The front of the mixer's stand needs a member that ties the two front legs together and carries what stands above them. Measured sideways from the main shaft, the legs are 35 mm angles with outer faces at 275 left and 168 right, cut off level. Two upright posts of the same angle stand on the member, one over the left leg and one spanning 90 to 125 right, each bringing down up to 500 N. The gear guard's two brackets also rest on it, reaching out to 355.6 left and to 173.6 right, and someone may lean on the guard with 200 N. It is an indoor, dusty place, and 300 are needed a year.

The right post stands 43 mm inside its leg, so this piece works as a beam, not just a tie. With 500 N there and 408 mm between leg centres, the moment is 500 x 365 x 43 / 408 = 19 N m. A 40 x 40 x 4 angle has about 1.55 cm³, so it sees 12 MPa. Leaning on the left overhang adds 200 N x 81 mm = 16 N m at the leg, which is just as mild.

Strength would allow a smaller section, but fit doesn't. One flange lies on the legs' tops and the other hangs down behind them, and a 40 angle has 36 mm inside, 1 mm more than the leg. The rolled bar has a root radius of about 6 mm in that inside corner, though, which would hold a square-cut leg nearly 3 mm short of the flange it should carry. So I ask the legs' designer to have each leg's top rear corner ground off, 6 mm by 45°, before the member goes on. That clears the whole radius, which the model below includes. I saw mild steel angle square to 523.6 mm, from the left bracket's outer face to the right leg's, weld it to legs, posts and brackets, and paint it. It needs no holes.

The part in FreeCAD (millimetres):

```python
"""Cross member. It runs along z from its left end, 355.6 left of the main shaft; x points to the front and y down."""

import FreeCAD as App
import Part
from FreeCAD import Vector

ANGLE_T = 4
RIGHT = 168
CROSS = 40  # angle over the front legs
ROOT_R = 6  # the rolled bar's root radius; the legs' top rear corners must be ground off to clear it
WASHER = {6: (6.4, 12, 1.6), 8: (8.4, 16, 1.6), 10: (10.5, 20, 2), 14: (15, 28, 2.5)}  # ISO 7089
GUARD_LEFT = -350
GUARD_PLAY = WASHER[6][2]
CROSS_L = RIGHT - GUARD_LEFT + GUARD_PLAY + ANGLE_T
length = CROSS_L
size = CROSS
t = ANGLE_T
start = 0

points = [(0, 0), (size, 0), (size, t), (t, t), (t, size), (0, size), (0, 0)]
profile = Part.makePolygon([Vector(x, y, start) for x, y in points])
bar = Part.Face(profile).extrude(Vector(0, 0, length))

corner = Vector(t, t, start + length / 2)  # the inside corner
root = min(bar.Edges, key=lambda e: e.CenterOfMass.distanceToPoint(corner))
bar = bar.makeFillet(ROOT_R, [root])

result = bar
Part.show(result)
```
